A rehabilitation glove is held on the forearm by a band that opens on the palm side.

- Along the back of the hand its upper edge is sewn to the hand wrap, and on the palm side it stays free. The wrap's outer face there is an oval 85 mm wide. From the axis, the oval reaches 29.5 mm toward the back and 25.5 mm toward the palm.
- The band may reach 65 mm down the arm from that seam.
- The two ends overlap on the palm side. A hook patch 30 mm along the girth, 46 mm along the arm and 1.5 mm thick lies between them.
- A 32 mm strap is sewn on the outer end, its middle 24 mm below the seam. A 6 mm binding follows the lower edge.
- It must resist a 29 N pull along the arm from a snagged air line, and not chafe sweaty skin.

A wrist is nearly the same along 60 mm, so this piece only bends one way. A plain rectangle of 1.5 mm neoprene with a knit face on both sides, 259 × 59 mm, is die-cut with hardly any waste and set round a wrist form. The knit keeps the rubber off sweaty skin, and its loops hold the hooks.

The curve has three parts: 22.5 mm inside radius through 150° at one side, 56 mm through 60° over the back, and 150° again at the other side. That follows the wrap's oval, so the seam needs no gathering.

The last bend has a radius of 24.1 mm. The outer end then lies 3 mm above the inner one, which is one thickness of cloth and the hook patch. The inner end has a straight run of 34 mm for the 30 mm patch, and the ends overlap by about 33 mm, so the whole patch can grip against the 29 N.

The model, in build123d:

```python
"""Wrist band. X runs along the girth from the inner end, Y down the arm from the upper edge, and Z outward from the inner end's inside face.
The oval's axis lies along Y, at X = 15.5 and Z = -22.5."""

import math
from build123d import *

CLOTH = 1.5
WRIST_SEAM = 177
CUFF_EDGE = 118
SIDE_R, BACK_R, SIDE_ANGLE, BAND_FLAT = 22.5, 56, 150, 2  # inside the wrist band
BAND_START = 34  # straight run at its inner end
HOOK_T = 1.5


def sin(degrees):
    return math.sin(math.radians(degrees))


def cos(degrees):
    return math.cos(math.radians(degrees))


def fold_length(angle, radius, thickness):
    return math.radians(angle) * (radius + thickness / 2)


def past(folds, thickness=CLOTH):
    """Where the pattern lies beyond these folds."""
    place = Location()
    for x, skew, angle, radius in folds:
        line, half = Pos(x, 0) * Rot(0, 0, skew), fold_length(angle, radius, thickness) / 2
        place *= line * Pos(-half, 0, -radius) * Rot(0, angle, 0) * Pos(-half, 0, radius) * line.inverse()
    return place


def band_folds(over=0, thickness=CLOTH):
    """Round the wrist from the palm, by the thumb and the back, to the palm again, where the outer end lies over the hook tape."""
    lap = (CLOTH + HOOK_T) / (1 - cos(SIDE_ANGLE))
    x, folds = BAND_START, []
    for angle, radius in ((SIDE_ANGLE, SIDE_R), (360 - 2 * SIDE_ANGLE, BACK_R), (SIDE_ANGLE, SIDE_R + lap)):
        length = fold_length(angle, radius + over, thickness)
        folds.append((x + length / 2, 0, angle, radius + over))
        x += length + BAND_FLAT
    return folds, x - BAND_FLAT


SIDE_X = (BACK_R - SIDE_R) * sin(180 - SIDE_ANGLE) + BAND_FLAT * cos(180 - SIDE_ANGLE)
BAND_H = WRIST_SEAM - CUFF_EDGE
LAP_X = SIDE_X - (CLOTH + HOOK_T) / (1 - cos(SIDE_ANGLE)) * sin(SIDE_ANGLE)


def band_pattern():
    with BuildSketch() as pattern:
        Rectangle(band_folds()[1] + 2 * LAP_X, BAND_H, align=Align.MIN)
    return pattern.face()


pattern = band_pattern()
folds = band_folds()[0]
thickness = CLOTH

rest, runs = pattern, []
for n, (x, skew, angle, radius) in enumerate(folds):
    place, line, length = past(folds[:n], thickness), Pos(x, 0) * Rot(0, 0, skew), fold_length(angle, radius, thickness)
    before, after = (Plane(line * Pos(side * length / 2, 0) * Rot(0, 90, 0)) for side in (-1, 1))
    runs.append(place * Solid.extrude(rest.split(before, Keep.BOTTOM), (0, 0, thickness)))
    rest = rest.split(after, Keep.TOP)
    count, sections = max(round(angle / 12), 4), []
    for share in (m / count for m in range(count + 1)):
        across = line * Pos(length * (share - 0.5), 0)
        cut = (across.inverse() * Compound(pattern.intersect(across * Edge.make_line((0, -500), (0, 500))).edges())).bounding_box()
        corners = [(0, cut.min.Y, radius), (0, cut.max.Y, radius), (0, cut.max.Y, radius + thickness), (0, cut.min.Y, radius + thickness)]
        sections.append(place * line * Pos(-length / 2, 0, -radius) * Rot(0, angle * share, 0) * Wire.make_polygon(corners))
    runs.append(Solid.make_loft(sections))
runs.append(past(folds, thickness) * Solid.extrude(rest, (0, 0, thickness)))
with BuildPart() as part:
    add(runs)

result = part.part
```
